The rear shield of a 3 kW hoist motor carries the rotor's rear bearing, a spring-applied brake and the fan cowl. z runs from the brake's mounting face into the motor; angles are about the shaft.
- Frame: bore 150 mm, face at z 40, M6 threads on 172 mm at 0° and every 90°
- Winding head: 94 to 132 mm across, reaching back to z 23; keep 3 mm clear
- Ball bearing 62 x 16 at z 12 to 28, with a 2.8 mm wave washer on its brake side
- Shaft seal 47 x 7 at z 0 to 7
- Brake: 154 mm across, three M6 screws on 134 mm at 90, 210 and 330°; 58 N m, and 1,650 N pulling away
- A rubber band grips a rim 154 mm across, 5 mm wide, beside the brake
- Cowl: 194 mm inside, M4 screws at z 29, midway between the frame's
- IP55, 2,000 a year; the register goes into the frame with a non-setting sealant

Sand-cast iron gives this cup and its eight lugs in one piece. Register, bearing seat and seal bore are turned in one chucking, so that the rotor runs true to the frame.

The winding head reaches 17 mm into the shield. The hollow there is therefore at least 140 mm across, which leaves 4 mm round the head, and the bearing hub stands inside the head.

The end plate is 12 mm thick, but 18 mm in a ring under the brake screws. Their 15 mm holes stay blind there, so no water enters through them. Each screw carries 1,650 / 3 = 550 N from the springs.

The bearing bore runs 2.8 mm past the bearing to a shoulder, for the wave washer. At the brake face the rim is turned to 154 mm over 5 mm for the rubber band.

Four lugs, 11 mm thick, take the frame screws. The four between them are turned to 193.7 mm, 0.3 mm under the cowl, with a lead-in.

The part in CadQuery (millimetres):

```python
"""Brake shield. The brake's mounting face, z 0 in the brief, lies at z = -296 here."""

import math
import cadquery as cq

SPIGOT_PLAY = 0.08
LEAD_IN, LEAD_IN_ANGLE = 0.8, 30  # at the mouth of the seal's bore
LEAD_IN_LENGTH = LEAD_IN / math.tan(math.radians(LEAD_IN_ANGLE))
BALL_OUTER = 62
MOTOR_SEAL = (30, 47, 7)
WAVE = 2.8
DRAFT = 1
FRAME_REAR = -256
BARREL = 160
TIE_CIRCLE = 172
TIE_SCREW = 6
TIE_HOLE = 6.6
LUG, LUG_TIP, LUG_WIDTH = 11, 95, 14
STATOR = 150
REGISTER_LENGTH = 5
REAR_BEARING = -284
REAR_HUB = -267
BRAKE_FACE, SHIELD_PLATE, SHIELD_BORE, BRAKE_THREAD = -296, 12, 140, 15
REAR_BORES = [(BALL_OUTER, REAR_BEARING - WAVE, REAR_HUB), (MOTOR_SEAL[1], BRAKE_FACE, REAR_HUB)]
BRAKE = 154
BRAKE_CIRCLE = 134
BAND_SEAT = 5
COWL = 196
COWL_SHEET = 1
COWL_SCREW = 4
COWL_THREAD = 10
COWL_SCREW_Z = -267
COWL_LUG = 18
COWL_SEAT, COWL_LEAD_IN = COWL - 2 * COWL_SHEET - 0.3, 1.5  # the lugs leave play for the painted cowl


def polar(radius, angle):
    return radius * math.cos(math.radians(angle)), radius * math.sin(math.radians(angle))


def circle_of(diameter, count, start=0):
    return [polar(diameter / 2, start + 360 * k / count) for k in range(count)]


TIES = circle_of(TIE_CIRCLE, 4)
BRAKE_SCREWS = circle_of(BRAKE_CIRCLE, 3, 90)
COWL_SCREWS = [
    cq.Plane(origin=(*polar(COWL / 2, a), COWL_SCREW_Z), xDir=(0, 0, 1), normal=(*polar(1, a), 0))
    for a in range(45, 360, 90)
]


def turned(*points):
    """The solid of revolution of an outline of (radius, z)."""
    return cq.Workplane("XZ").polyline(points).close().revolve(360, (0, 0, 0), (0, 1, 0))


def ring(bore, outer, start, end):
    return turned((bore / 2, start), (outer / 2, start), (outer / 2, end), (bore / 2, end))


def lead_in(bore, mouth, way=1):
    foot = mouth + way * LEAD_IN_LENGTH
    return turned((0, mouth), (bore / 2 + LEAD_IN, mouth), (bore / 2, foot), (0, foot))


def lugs(tip, width, start, end, turn=0):
    """Four lugs round a shield, drafted from start toward end."""
    lug = (
        cq.Workplane("XY", origin=(0, 0, start))
        .polyline([(72, -width / 2 - 5), (tip, -width / 2), (tip, width / 2), (72, width / 2 + 5)])
        .close()
        .extrude(end - start, taper=2 * DRAFT)
    )
    return [lug.rotate((0, 0, 0), (0, 0, 1), turn + 90 * k) for k in range(4)]


def brake_shield_outside():
    r, mouth = BARREL / 2, FRAME_REAR + REGISTER_LENGTH
    shield = turned((0, BRAKE_FACE), (r - 1, BRAKE_FACE), (r, mouth), (0, mouth))
    for lug in lugs(LUG_TIP, LUG_WIDTH, mouth, FRAME_REAR - LUG):
        shield = shield.union(lug)
    for lug in lugs(COWL / 2 + 2, LUG_WIDTH - 2, mouth, FRAME_REAR - COWL_LUG, 45):
        shield = shield.union(lug)
    return shield


def brake_shield_hollow():
    r, hub, plate, mouth = SHIELD_BORE / 2, BALL_OUTER / 2 + 8, BRAKE_FACE + SHIELD_PLATE, FRAME_REAR + 2 * REGISTER_LENGTH
    points = [
        (0, REAR_HUB),
        (hub, REAR_HUB),
        (hub + 1, plate),
        (r - 13, plate),
        (r - 10, plate + 6),
        (r, plate + 6),
        (r + 1, mouth),
        (0, mouth),
    ]
    floor = cq.selectors.BoxSelector((hub, plate - 1, -1), (r + 1, plate + 7, 1))
    outline = cq.Sketch().polygon(points + points[:1]).vertices(floor).fillet(3).reset()
    return cq.Workplane("XZ").placeSketch(outline).revolve(360, (0, 0, 0), (0, 1, 0))


r, end = COWL_SEAT / 2, FRAME_REAR - COWL_LUG
shield = (
    brake_shield_outside()
    .cut(brake_shield_hollow())
    .cut(turned((r - COWL_LEAD_IN, end), (COWL, end), (COWL, FRAME_REAR), (r, FRAME_REAR), (r, end + COWL_LEAD_IN)))
    .cut(ring(BRAKE, COWL, BRAKE_FACE, BRAKE_FACE + BAND_SEAT))
    .cut(lead_in(MOTOR_SEAL[1], BRAKE_FACE))
    .cut(ring(STATOR - SPIGOT_PLAY, 2 * COWL, FRAME_REAR, FRAME_REAR + REGISTER_LENGTH))
)
for diameter, start, end in REAR_BORES:
    shield = shield.cut(ring(0, diameter, start, end))
shield = shield.cut(
    cq.Workplane("XY", origin=(0, 0, FRAME_REAR)).pushPoints(TIES).circle(TIE_HOLE / 2).extrude(-LUG)
)
shield = shield.cut(
    cq.Workplane("XY", origin=(0, 0, BRAKE_FACE)).pushPoints(BRAKE_SCREWS).circle(TIE_SCREW / 2).extrude(BRAKE_THREAD)
)
for plane in COWL_SCREWS:
    shield = shield.cut(cq.Workplane(plane).circle(COWL_SCREW / 2).extrude(-(COWL_SHEET + COWL_THREAD)))

result = shield
```
